A rubber vacuum hose, 9 mm inside and 18 mm outside, has to be joined to an aluminium valve block, and the passage to the pump must be at least 6 mm wide throughout. The block's side face is the datum: it has an M12 × 1 thread usable to 8 mm deep, with a 15.2 mm counterbore, 1.15 mm deep, for an O-ring of 12 × 1.5 mm, and a deck lies 15.5 mm above the thread's axis. The hose is pushed on and held by a clip 8 mm wide, sees about 7 Pa inside, traces of pump oil and the shaking of a pump on rubber mounts; 200 are needed a year.

Thread, sealing face and hose end share one axis, so the nipple is turned complete from a hexagon slug. I choose free-cutting stainless, because the wall under the hose is only 1 mm and must stand the clip.

The bore is 7 mm, above the 6 mm asked for. The barb's root is 9 mm, like the hose, with three teeth of 10 mm. They rise gently from the tip and drop steeply behind, so the hose goes on more easily than it comes off. The tip narrows to 8.6 mm to enter the hose. A length of 22 mm holds all three teeth and the 8 mm clip.

The hexagon is 19 mm across flats. It covers the 15.2 mm O-ring recess and, at 11 mm to its corners, turns clear of the deck. Below it the 6.5 mm stub has a 2 mm undercut, so that the hexagon seats flat on the block and the O-ring gets its full squeeze.

CAD program (build123d, mm):

```python
"""Hose nipple."""

from collections import namedtuple
from functools import cache
from math import cos, radians, tan
from build123d import *

Tap = namedtuple("Tap", "d pitch depth drilled")  # a blind tapped hole
NIPPLE_TAP = Tap(12, 1, 8, 10)
NIPPLE_HEX, NIPPLE_BORE, NIPPLE_L, NIPPLE_RELIEF, BARB_D, BARB_L = (19, 6), 7, 6.5, (10.5, 2), 10, 22
HOSE_BORE = 9


def half_section(*points):
    """The outline of a turned piece, as (radius, z) corners."""
    with BuildSketch(Plane.XZ) as section:
        Polygon(*points, align=None)
    return section.sketch


def barb(z):
    """The corners of a three-toothed hose barb that rises from z."""
    root, crest, tip = HOSE_BORE / 2, BARB_D / 2, z + BARB_L
    teeth = [corner for k in (3, 2, 1) for corner in ((root, tip - 5 * k - 0.6), (crest, tip - 5 * k))]
    return [(root, z), *teeth, (root - 0.2, tip)]


@cache
def hexagon(flats, height):
    corner = flats / 2 / cos(radians(30))
    bevel = (corner - flats / 2) * tan(radians(30))
    with BuildPart() as blank:
        with BuildSketch():
            RegularPolygon(corner, 6)
        extrude(amount=height)
        land = flats / 2 - 0.1
        revolve(half_section((0, 0), (land, 0), (corner + 0.1, bevel + 0.1), (corner + 0.1, height - bevel - 0.1), (land, height), (0, height)), mode=Mode.INTERSECT)
    return blank.part


flats, high = NIPPLE_HEX
major, root, relief = NIPPLE_TAP.d / 2, NIPPLE_RELIEF[0] / 2, -NIPPLE_RELIEF[1]
with BuildPart() as nipple:
    add(hexagon(flats, high))
    revolve(half_section((0, -NIPPLE_L), (root, -NIPPLE_L), (major, major - root - NIPPLE_L), (major, relief), (root, relief), (root, high),
                         *barb(high), (0, high + BARB_L)))
    Hole(NIPPLE_BORE / 2)

result = nipple.part
```
